Surveyors open the side of the drone's electronics box in the field, often in gloves. One screw at the panel's front end needs a key; the panel's other fastener must turn by hand. Design that one.

Datum is the outer face of the side panel. The panel is 1.5 mm thick and has a 4.5 mm hole. Directly behind it, in the box, sits a brass M4 insert 6 mm long, in a hole 7.5 mm deep. A rubber washer, 12 mm across with a 4 mm bore, goes between fastener and panel and is squeezed to 0.8 mm; it keeps the fastener from shaking loose. The panel lies 7 mm inside the box's outline, and nothing may stand out past that.

The only load is finger torque and the panel's own weight. It is used in rain and at -10 °C. We need 120 a year.

Gloved fingers need a large head, and the recess limits its height. I take a disc 20 mm across and 5 mm thick. On its washer it stands 5.8 mm from the panel, within the 7 mm allowed. The outer edge has a 0.6 mm chamfer, so it is kind to fingers, and 4.4 mm of the rim stays upright to grip. A disc 2.5 mm thick would leave only 1.9 mm, and a smooth rim would slip in wet gloves. So the rim has a straight knurl: 78 grooves at 0.8 mm pitch, 0.3 mm deep.

The stud is M4 and 8 mm long. Washer and panel use 2.3 mm, so 5.7 mm reaches into the 6 mm insert: nearly full engagement, without touching the bottom of the hole. Under the head a relief 3.1 mm across and 1.5 mm long lets the thread run out cleanly and stays within the washer and the panel.

Head and stud are one piece of 6061, turned from bar, so there is no joint to work loose. The stud is turned and threaded and the knurl is cut first; then the disc is faced in soft jaws bored to 20 mm, which spare the knurl.

The model, in FreeCAD:

```python
"""Panel catch. A finger disc with an M4 stud, which holds the side panel.

z = 0 is the disc's underside, on the squeezed washer, 0.8 mm outside the panel's outer face; +z points out of the box.
"""

import FreeCAD as App
import Part
from FreeCAD import Vector

M4 = 4
LEAD_IN = 0.3
CATCH_D = 20
CATCH_T = 5
CATCH_KNURL = (78, 0.3)  # straight grooves round the rim, at 0.8 pitch: number and depth
CATCH_STUD = 8
CATCH_RELIEF = (3.1, 1.5)  # diameter and width of the stud's thread relief

profile = Part.makePolygon([
    Vector(0, 0, CATCH_T),
    Vector(CATCH_D / 2 - 2 * LEAD_IN, 0, CATCH_T),
    Vector(CATCH_D / 2, 0, CATCH_T - 2 * LEAD_IN),
    Vector(CATCH_D / 2, 0, 0),
    Vector(CATCH_RELIEF[0] / 2, 0, 0),
    Vector(CATCH_RELIEF[0] / 2, 0, -CATCH_RELIEF[1]),
    Vector(M4 / 2, 0, -CATCH_RELIEF[1]),
    Vector(M4 / 2, 0, -CATCH_STUD + LEAD_IN),
    Vector(M4 / 2 - LEAD_IN, 0, -CATCH_STUD),
    Vector(0, 0, -CATCH_STUD),
    Vector(0, 0, CATCH_T),
])
catch = Part.Face(profile).revolve(Vector(0, 0, 0), Vector(0, 0, 1), 360)
# the seam goes in the flank of a groove, so that it splits no land of the rim
catch.rotate(Vector(0, 0, 0), Vector(0, 0, 1), 120 / CATCH_KNURL[0])

# the knurl, which runs out in the chamfer
groove = Part.Face(Part.makePolygon([
    Vector(CATCH_D / 2 + CATCH_KNURL[1], 0, 0),
    Vector(CATCH_D / 2, CATCH_KNURL[1], 0),
    Vector(CATCH_D / 2 - CATCH_KNURL[1], 0, 0),
    Vector(CATCH_D / 2, -CATCH_KNURL[1], 0),
    Vector(CATCH_D / 2 + CATCH_KNURL[1], 0, 0),
])).extrude(Vector(0, 0, CATCH_T))
grooves = [
    groove.rotated(Vector(0, 0, 0), Vector(0, 0, 1), (180 + 360 * i) / CATCH_KNURL[0])
    for i in range(CATCH_KNURL[0])
]
catch = catch.cut(grooves)

result = catch
Part.show(result)
```
